Design the moving half of a fold joint, between a drone's arm tube and its hub. Measure x outward from the joint's flat face, z up from the arm's axis.

- Hub side: a round face of 56 mm, and below it a slot for a tongue 13 mm wide. The tongue turns on a 10 mm pin at x = -4, z = -15, in a bush 12 mm outside and 12 mm long. At 90° down, it must stop on the slot's floor, 11 mm from the pin. The hub's cheeks beside the slot are rounded by 12 mm about the pin, so they reach 8 mm past the face; they blend into it at z = -1.1.
- Lock: a nut slides over the joint and pulls on a cone of 15° to the axis, which measures 56 mm at x = 16. Beyond the cone, its bore is 52 mm, and ends at x = 41. Before the joint folds, the nut slides back 55 mm, onto the head of a tube screw. It must not shake loose.
- Arm side: a tube of 50.8 x 2 mm begins at x = 35.

The rotor lifts with 560 N at x = 965. Two 8 mm wires and a 4 mm cable run through, at about z = 9.5 in the joint. It works in rain; 400 a year.

Most of this part is round, so it is turned from 7075-T6, and the tongue is milled afterwards. At the tube's mouth, thrust bends it by 560 N x 930 mm = 521 N m. The plug there is 46.5 mm outside and 36 mm inside, and sees 82 MPa.

The plug goes 80 mm into the tube, with 0.15 mm all round for glue. Two 5 mm cross holes for screws are staggered by 6 mm, so the tube fits one way up only.

The cone falls from 56 to 51.8 mm, which clears the nut's bore. Behind it, a groove with a 48.5 mm root holds a 2 mm O-ring. The nut squeezes the ring by 12 %, and the friction keeps it from turning.

Below z = 3.2, the front 9.5 mm is cut away, except for the tongue. Its end is rounded by 10 mm, and its flat heel, 11 mm below the pin, makes the stop. A 25 mm way for the wires opens into the 36 mm bore. Its edge is broken by 1 mm at the face, above z = 3.2, and also below that, at x = 9.5: the fold bends the wires over this lower edge, which could cut them if it were left sharp.

CAD program (CadQuery, mm):

```python
"""Arm fitting. The moving half of the fold; x counts from the joint's face."""

import math
import cadquery as cq

BUSH_D = 12
LEAD_IN = 0.5
KNUCKLE_D = 56
PIVOT_BACK = 4
PIVOT_Z = -15
TONGUE_R = 10
TONGUE_W = 13
HEEL = 11
WAY_D, WAY_Z, WAY_EDGE = 25, 9.5, 1  # the cables' way through the joint, and how far its edges toward the hub are broken
FITTING_L, PLUG_L, PLUG_D, PLUG_BORE, PLUG_FLOOR = 35, 80, 46.5, 36, 16  # x counts from the joint's face
CONE_X, CONE_ANGLE, FITTING_NECK = 16, 15, 51.8
RING_X = 28
RING_W = 2.65
RING_ROOT = 48.5


def on_cone(d, start=0):
    """Place and diameter on the cone that fitting and nut share."""
    return start + CONE_X + (KNUCKLE_D - d) / 2 / math.tan(math.radians(CONE_ANGLE)), d


FITTING_OUT = [(0, KNUCKLE_D), on_cone(KNUCKLE_D), on_cone(FITTING_NECK), (FITTING_L - 0.4, FITTING_NECK), (FITTING_L, FITTING_NECK - 0.8), (FITTING_L, PLUG_D), (FITTING_L + PLUG_L - 1, PLUG_D), (FITTING_L + PLUG_L, PLUG_D - 2)]
NOTCH_X, NOTCH_Z, WAY_DEPTH = 9.5, 3.2, 18
SLEEVE_LIP = 6
SLEEVE_TRAVEL = 55
PLUG_SCREW_X = SLEEVE_LIP + SLEEVE_TRAVEL + 4.75  # from the tube's end; this screw's head stops the nut (the sleeve of these names) when it is slid back
PLUG_SCREWS = [(PLUG_SCREW_X, -1), (PLUG_SCREW_X + 6, 1)]  # place and side: staggered, so that the tube fits one way up only


def lead_in(mouth, inward, d, size=LEAD_IN):
    """Chamfers the mouths of holes."""
    return cq.Workplane(obj=cq.Solid.makeCone(d / 2 + size, d / 2, size, pnt=cq.Vector(*mouth), dir=cq.Vector(*inward)))


rim = [(x, d / 2) for x, d in FITTING_OUT] + [(FITTING_L + PLUG_L, 0), (0, 0)]
fitting = cq.Workplane("XY").polyline(rim).close().revolve(360, (0, 0, 0), (1, 0, 0))
fitting = fitting.cut(
    cq.Workplane("YZ", origin=(RING_X, 0, 0)).circle(KNUCKLE_D / 2).circle(RING_ROOT / 2).extrude(RING_W)
)
fitting = fitting.cut(
    cq.Workplane("XZ")
    .center(NOTCH_X - KNUCKLE_D / 2, NOTCH_Z - KNUCKLE_D / 2)
    .rect(KNUCKLE_D, KNUCKLE_D)
    .extrude(KNUCKLE_D, both=True)
)
fitting = fitting.union(
    cq.Workplane("YZ")
    .center(0, PIVOT_Z + TONGUE_R - (TONGUE_R + HEEL) / 2)
    .rect(TONGUE_W, TONGUE_R + HEEL)
    .extrude(NOTCH_X + 1)
)
fitting = fitting.union(
    cq.Workplane("XZ")
    .center(0, PIVOT_Z)
    .slot2D(2 * PIVOT_BACK + 2 * TONGUE_R, 2 * TONGUE_R)
    .extrude(TONGUE_W / 2, both=True)
)
fitting = (
    fitting
    .cut(cq.Workplane("YZ", origin=(PLUG_FLOOR, 0, 0)).circle(PLUG_BORE / 2).extrude(FITTING_L + PLUG_L - PLUG_FLOOR))
    .cut(cq.Workplane("YZ", origin=(0, 0, WAY_Z)).circle(WAY_D / 2).extrude(WAY_DEPTH))
    .cut(cq.Workplane("XZ").center(-PIVOT_BACK, PIVOT_Z).circle(BUSH_D / 2).extrude(TONGUE_W, both=True))
    .cut(lead_in((-PIVOT_BACK, TONGUE_W / 2, PIVOT_Z), (0, -1, 0), BUSH_D))
    .cut(lead_in((0, 0, WAY_Z), (1, 0, 0), WAY_D, WAY_EDGE))
)

# the lower edge, over which the fold bends the wires; a full ring would groove the way's wall above it
below = cq.Workplane("XY", origin=(NOTCH_X, 0, NOTCH_Z)).rect(KNUCKLE_D, KNUCKLE_D).extrude(-KNUCKLE_D)
fitting = fitting.cut(lead_in((NOTCH_X, 0, WAY_Z), (1, 0, 0), WAY_D, WAY_EDGE).intersect(below))

for x, side in PLUG_SCREWS:
    fitting = fitting.cut(
        cq.Workplane("XZ", origin=(FITTING_L + x, 0, 0)).circle(5 / 2).extrude(-side * PLUG_D / 2)
    )

result = fitting
```
